- Idles on the Ø1.0 output shaft of a tiny servo, and also passes any push on the output down to the case: 20 N.
- Datum: top of the case's thrust seat, z up. The seat spans 0.99 to 1.7 mm radius.
- The output gear's thrust ring, Ø2.2, hangs above at z = 2.35.
- Both mates turn on one axis 4.37 mm away and are acetal, module 0.3: a 9-tooth pinion drives this gear from z = -0.1 to 0.9; a 20-tooth wheel is driven by it from z = 0.95 to 2.3.
- The driven wheel is dropped in from above, after this gear.
- A wheel below reaches z = -0.1; the cover's room is Ø6.7.
- Stall torque 15.7 mN m; 690 rpm.
- Yearly need: 500,000.

This gear is both a reduction stage and a spacer in the thrust path, so its height matters as much as its teeth. At 2.25 mm it leaves 0.05 mm above and below. The 20 N push closes both gaps and lands on the solid core of the pinion, at about 8 MPa.

The centres fix 20 teeth for the wheel and nine for the pinion. The pinion carries 15.7 / 1.35 = 11.6 N.

Glass-filled nylon runs against both acetal mates and is stronger than they are. Its pinion teeth can therefore be thinner, 1.55 modules, which leaves more thickness to the acetal wheel. They are estimated at 74 MPa against a yield of 110.

The pinion's upper ends have a 0.4 mm chamfer, so the next wheel finds its way between the teeth. The gear is moulded through three pin gates, sunk in the lower face outside the thrust seat's inner part.

The part in build123d (millimetres):

```python
"""Third gear. Origin: on the axis, in the wheel's lower face, 0.05 above the top of the thrust seat."""

from math import acos, cos, hypot, pi, radians, sin, sqrt, tan
from build123d import *

BOTTOM_H = 6.6
MIDDLE_H = 7.8
RUN = 0.02
END_PLAY = 0.05
FREE = 0.15
STAGES = [(0.15, 10, 29), (0.15, 10, 45), (0.3, 9, 20), (0.3, 9, 20), (0.3, 9, 20)]  # coarse at the end, to bear a stall within walls that fill
PINION_TEETH = [(1.4, 1.85), (1.4, 1.85), (1.3, 1.8), (1.15, 1.55), (1.3, 1.85)]  # addendum and thickness in modules; the weaker plastic takes the thicker teeth
WHEEL_ADDENDUM, ROOT_CLEARANCE = 0.7, 0.25  # in modules
PRESSURE_ANGLE, CENTRE_ALLOWANCE = 20, 0.02
BACKLASH = [0.04, 0.02, 0.02, 0.02, 0.02]  # at the opened centres; the first wheel swells in damp air, and its pinion grows on the shaft
CENTRES = [m * (pinion + wheel) / 2 + CENTRE_ALLOWANCE for m, pinion, wheel in STAGES]
PIN_BOSS_H = 0.1
WHEEL_FACES = [0.75, 0.8, 0.75, 1.35, 2.5]  # FREE lies between one wheel and the next
GATE_WELL_D, GATE_WELL_H, GATES, GATE_R = 0.8, 0.2, 3, [1.3, 2.2, 1.9, 1.9, 1.9]  # wells that sink each wheel's pin gates below its face
TOOTH_CHAMFER = 0.4  # on the upper ends of the long teeth, as a lead-in for their mates and the cover
POT_SHAFT_D = 1.0
SEAM_Z = BOTTOM_H + MIDDLE_H
PIN_BOSS_Z = SEAM_Z + PIN_BOSS_H
GEAR_1_Z = GEAR_2_Z = PIN_BOSS_Z + END_PLAY
GEAR_3_Z = GEAR_2_Z + WHEEL_FACES[1] + FREE
GEAR_4_Z = GEAR_3_Z + WHEEL_FACES[2] + FREE
OUTPUT_Z = GEAR_4_Z + WHEEL_FACES[3] + FREE


def polar(radius, angle):
    return radius * cos(angle), radius * sin(angle)


def level(z):
    return Plane.XY.offset(z)


def bore(diameter, depth, lead_in):
    """A hole along z from the origin, with a chamfer at its mouth."""
    radius = diameter / 2
    with BuildPart() as hole:
        with BuildSketch(Plane.XZ):
            Polygon((0, 0), (radius + lead_in, 0), (radius, lead_in), (radius, depth), (0, depth), align=None)
        revolve(axis=Axis.Z)
    return hole.part


def chamfered(radius, height, corner, lean=0):
    """A round along z from the origin, with a chamfer at its upper end."""
    rim = radius - height * lean
    with BuildPart() as body:
        with BuildSketch(Plane.XZ):
            Polygon((0, 0), (radius, 0), (rim, height - corner), (rim - corner, height), (0, height), align=None)
        revolve(axis=Axis.Z)
    return body.part


def base_radius(teeth):
    return teeth / 2 * cos(radians(PRESSURE_ANGLE))


def involute(teeth, radius):
    """The angle by which a flank has leaned in at this radius, in modules, since the pitch circle."""
    alpha = radians(PRESSURE_ANGLE)
    roll = acos(min(base_radius(teeth) / radius, 1))
    return tan(roll) - roll - tan(alpha) + alpha


def gear_teeth(stage, teeth, addendum, thickness, mate_addendum, z):
    """Involute spur outline at height z, with a tooth centred on +x. Below the mate's last contact the flanks flare out into the root."""
    module, pinion, wheel = STAGES[stage]
    mate = pinion + wheel - teeth
    tip_r, root_r = teeth / 2 + addendum, teeth / 2 + CENTRE_ALLOWANCE / module - mate_addendum - ROOT_CLEARANCE
    mate_reach = sqrt((mate / 2 + mate_addendum) ** 2 - base_radius(mate) ** 2)
    form_r = hypot(base_radius(teeth), max((pinion + wheel) / 2 * sin(radians(PRESSURE_ANGLE)) - mate_reach, 0))

    def flank(radius, tooth, side):
        return Vector(polar(module * radius, 2 * pi * tooth / teeth + side * (thickness / teeth - involute(teeth, radius))))

    with BuildSketch(level(z)) as outline:
        with BuildLine():
            for k in range(teeth):
                for side in (-1, 1):
                    foot = flank(form_r, k, side)
                    ThreePointArc(foot, flank((form_r + tip_r) / 2, k, side), flank(tip_r, k, side))
                    Bezier(foot, foot * (root_r / form_r), flank(root_r, k + side / 2, 0))
                ThreePointArc(*[flank(tip_r, k, side) for side in (-1, 0, 1)])
        make_face()
    return outline.sketch


def pinion_teeth(stage, z):
    return gear_teeth(stage, STAGES[stage][1], *PINION_TEETH[stage], WHEEL_ADDENDUM, z)


def wheel_teeth(stage, z):
    """The wheel's teeth fill the pinion's gaps but for the backlash."""
    module, pinion, teeth = STAGES[stage]
    pinion_addendum, pinion_thickness = PINION_TEETH[stage]
    opened = (pinion + teeth) * involute(pinion + teeth, CENTRES[stage] / module)
    return gear_teeth(stage, teeth, WHEEL_ADDENDUM, pi + opened - pinion_thickness - BACKLASH[stage] / module, pinion_addendum, z)


def chamfered_teeth(outline, face):
    """The outline drawn out to that face width, with the teeth's upper ends chamfered."""
    box = outline.bounding_box()
    with BuildPart() as teeth:
        extrude(outline, amount=face)
        with Locations((0, 0, box.min.Z)):
            add(chamfered(box.max.X + FREE, face, TOOTH_CHAMFER + FREE), mode=Mode.INTERSECT)
    return teeth.part


def gate_spots(stage):
    return [polar(GATE_R[stage], 2 * pi * k / GATES) for k in range(GATES)]


def gate_wells(stage, face):
    """A ring of wells in a wheel's flat face; the plane looks into the wheel."""
    with BuildPart() as wells:
        with BuildSketch(face):
            with Locations(*gate_spots(stage)):
                Circle(GATE_WELL_D / 2)
        extrude(amount=GATE_WELL_H)
    return wells.part


stage = 2
height = OUTPUT_Z - FREE - GEAR_3_Z
shaft_d = POT_SHAFT_D
long_teeth = True

pinion, face = pinion_teeth(stage + 1, WHEEL_FACES[stage]), height - WHEEL_FACES[stage]
with BuildPart() as gear:
    extrude(wheel_teeth(stage, 0), amount=WHEEL_FACES[stage])
    if long_teeth:
        add(chamfered_teeth(pinion, face))
    else:
        extrude(pinion, amount=face)
    add(bore(shaft_d + RUN, height, FREE), mode=Mode.SUBTRACT)
    add(gate_wells(stage, Plane.XY), mode=Mode.SUBTRACT)

result = gear.part
```
